120 a year: the lower half of a robot arm's elbow hinge. It stands on a disc and holds two bearings; the other half swings between them.

Datum: the hinge axis is x, and z points away from the disc, whose face is at z −60. The disc has M6 threads at (±13, ±19) and 5 mm pins at (±29, 0), 6 mm proud. The pins' spacing varies slightly.

Each bearing is 47 mm outside and 14 mm wide, from x ±37 to ±51. The swinging half fills x ±36. Each bearing's cap has a 2 mm spigot on the outer ring and four M3 screws on a 56 mm circle, at 45° to y and z. Keep within x ±55, since leads pass outside the caps.

A cable guide 31.1 mm across is pressed in on the z axis, with its flange's underside at z −49. Rope rollers reach in to y ±27.5 where x is within ±16.

Two ropes press the hinge toward the disc with up to 17 kN. It is dry inside.

Both bearings must share one axis, so I mill the fork from a single block of 6061 and bore the two seats in line. Each bearing passes 8.5 kN: 8,500 / (47 × 14) = 13 MPa in the seat, which is easy for aluminium.

The cheeks run from x ±37 to ±53. Their 16 mm holds the bearing and the cap's spigot, and leaves 1 mm to the swinging half. Around the axis they have a 32 mm radius, 8.5 mm of wall outside the bearing. Each outer face has four M3 threads, 9 mm deep.

The foot is 11 mm thick, up to the guide's flange, and 53 mm wide, so it clears the rollers by 1 mm. The cheeks' sides run straight from it to the round ends, so the force goes directly down.

A 31 mm hole takes the guide, and four 6.6 mm holes the M6 screws. One pin gets a reamed hole and places the fork. The other gets a 7 × 5 mm slot, which stops turning without fighting the spacing.

The part in OpenSCAD (millimetres):

```openscad
// Elbow outer fork.

$fn = 96;
eps = 0.01;

PITCH_3 = 0.5;
CLEAR_6 = 6.6;
LEAD_IN = 0.5;
FIT = 0.02;
DOWEL = [5, 12];
PIN_SLOT = [7, 6.5];  // the second dowel of a pair stands in a slot that points at the first, so their distance is free: length and depth
BEARING = [20, 47, 14];  // 6204: bore, outside, width
ELBOW_ROLLER = 47.5;
ELBOW_R = 32;
ELBOW_CAPS = 28;
ELBOW_GAP = 22;
ROLLER_R = 12.5;
FORK_BASE = 11;
FORK_HALF = 26.5;
FORK_SCREWS = [13, 19];
FORK_DOWELS = [[-29, 0], [29, 0]];
FORK_WAY_D = 31;
INNER_CHEEK_T = 14;
SHIM_T = 1;
CAP_SPIGOT = 2;
SIDES = [-1, 1];

foot = -(ELBOW_ROLLER + ROLLER_R);
base = foot + FORK_BASE;
cheek_inside = ELBOW_GAP + INNER_CHEEK_T + SHIM_T;
cheek_outside = cheek_inside + BEARING[2] + CAP_SPIGOT;

function before_reaming(d) = round(9.8 * d) / 10;

// Holes go down from z = 0, the face that they open.
module drill(d, depth) {
    translate([0, 0, -depth])
        cylinder(d = d, h = depth + eps);
}

// A blind tapped hole, drilled three pitches deeper.
module tap(size, depth, pitch) {
    drill(size, depth);
    drill(size - pitch, depth + 3 * pitch);
}

module lead_in(d) {
    translate([0, 0, -LEAD_IN])
        cylinder(r1 = d / 2, r2 = d / 2 + LEAD_IN + eps, h = LEAD_IN + eps);
}

// Reamed or bored holes with a lead-in; a blind reamed one is drilled a little deeper.
module seat(d, depth, blind = false) {
    drill(d, depth);
    lead_in(d);
    if (blind)
        drill(before_reaming(d), depth + 0.6);
}

// Stretches a round tool to the length of the slot.
module slot_ends() {
    hull()
        for (side = SIDES)
            translate([side * (PIN_SLOT[0] - DOWEL[0]) / 2, 0, 0])
                children();
}

// A reamed hole for the dowel that places a piece, and a slot for the one that only keeps it from turning.
module hole_and_slot(first, second) {
    translate(first)
        seat(DOWEL[0], DOWEL[1] / 2, blind = true);
    translate(second) {
        slot_ends() drill(DOWEL[0], PIN_SLOT[1]);
        slot_ends() lead_in(DOWEL[0]);
    }
}

// The side view, in (y, z).
module fork_outline() {
    translate([-FORK_HALF, foot])
        square([2 * FORK_HALF, FORK_BASE]);
    hull() {
        circle(r = ELBOW_R);
        polygon([[-FORK_HALF, base], [FORK_HALF, base], [0, 0]]);
    }
}

// A clevis on its foot, with a way for the cables up the middle.
module fork() {
    difference() {
        rotate([90, 0, 90])
            linear_extrude(height = 2 * cheek_outside, center = true)
                fork_outline();

        translate([-cheek_inside, -ELBOW_R - 1, base])
            cube([2 * cheek_inside, 2 * ELBOW_R + 2, ELBOW_R - base + 1]);

        translate([0, 0, foot])
            mirror([0, 0, 1]) {
                drill(FORK_WAY_D, FORK_BASE + eps);
                for (i = SIDES, j = SIDES)
                    translate([i * FORK_SCREWS[0], j * FORK_SCREWS[1], 0])
                        drill(CLEAR_6, FORK_BASE + eps);
                hole_and_slot(FORK_DOWELS[0], FORK_DOWELS[1]);
            }
    }
}

difference() {
    fork();
    for (side = SIDES)
        rotate([0, side * 90, 0])
            translate([0, 0, cheek_outside]) {
                seat(BEARING[1] - FIT, cheek_outside - cheek_inside + eps);
                for (k = [0:3])
                    rotate([0, 0, 45 + 90 * k])
                        translate([ELBOW_CAPS, 0, 0])
                            tap(3, 9, PITCH_3);
            }
}
```
